- The dust-catching medium of a cabinet filter fan; class G4, at least 0.25 m² of medium, passing 424 m³/h.
- Space: 280 mm high, 16 mm deep in the air's direction, and 254 mm wide between two end strips that are glued on.
- The frame behind has a sealing rib across top and bottom, 2.4 mm wide, centred 135.6 mm above and below the middle. It presses 1.6 mm into the medium's rear.
- Short ribs on the cover support the front near the same two places.
- Damp, dusty air; thrown away when clogged.
- 20,000 a year for new units, plus replacements.

Laid flat, the space holds only 0.07 m², so the medium has to be folded about four times over. I choose polyester nonwoven 0.5 mm thick, which doesn't mind damp and takes a set when warm. It is tucked hot into a ribbed tool, where the folds set, and then trimmed.

Thirty-six pleats at 7.75 mm pitch fill 279 mm. The developed length is 72 legs × 14.45 mm + 71 folds × 2.1 mm = 1,190 mm, and across 254 mm that makes 0.30 m². At 424 m³/h the air crosses it at 0.39 m/s. The G4 rating still has to be tested on the folded pack.

Folds are rounded to 0.75 mm at mid-thickness, so the medium isn't creased sharp. Both free edges end at the front. That puts the first and last rear folds exactly 135.6 mm from the middle, on the sealing ribs.

The part in build123d (millimetres):

```python
"""Filter pleats."""

from math import asin, atan2, degrees, hypot
from build123d import *

FILTER_W, FILTER_H = 264, 279  # class G4
FILTER_T, STRIP_T = 16, 5
PLEATS, MEDIUM, PLEAT_R = 36, 0.5, 0.75
PLEAT_STEP = FILTER_H / PLEATS / 2
PLEAT_RISE = FILTER_T - MEDIUM - 2 * PLEAT_R  # between the centres of the folds
PLEAT_ANGLE = degrees(atan2(PLEAT_RISE, PLEAT_STEP) + asin(2 * PLEAT_R / hypot(PLEAT_RISE, PLEAT_STEP)))


def fold(k, side):
    """Start, tip and end, in y and z, of fold k on the medium's front (side -1) or back (1). Even folds lie at the front."""
    way = 1 if k % 2 else -1
    centre = Vector((k - PLEATS) * PLEAT_STEP, (FILTER_T + way * PLEAT_RISE) / 2)
    tip = Vector(0, way * PLEAT_R + side * MEDIUM / 2)
    return [centre + tip.rotate(Axis.Z, way * angle) for angle in (PLEAT_ANGLE, 0, -PLEAT_ANGLE)]


with BuildPart() as pack:
    with BuildSketch(Plane.YZ):
        with BuildLine():
            for side in (1, -1):
                folds = [fold(k, side) for k in range(2 * PLEATS + 1)]
                for before, after in zip(folds, folds[1:]):
                    Line(before[2], after[0])
                for points in folds[1:-1]:
                    ThreePointArc(*points)
            Line(fold(0, 1)[2], fold(0, -1)[2])
            Line(fold(2 * PLEATS, 1)[0], fold(2 * PLEATS, -1)[0])
        make_face()
    extrude(amount=FILTER_W / 2 - STRIP_T, both=True)

result = pack.part
```
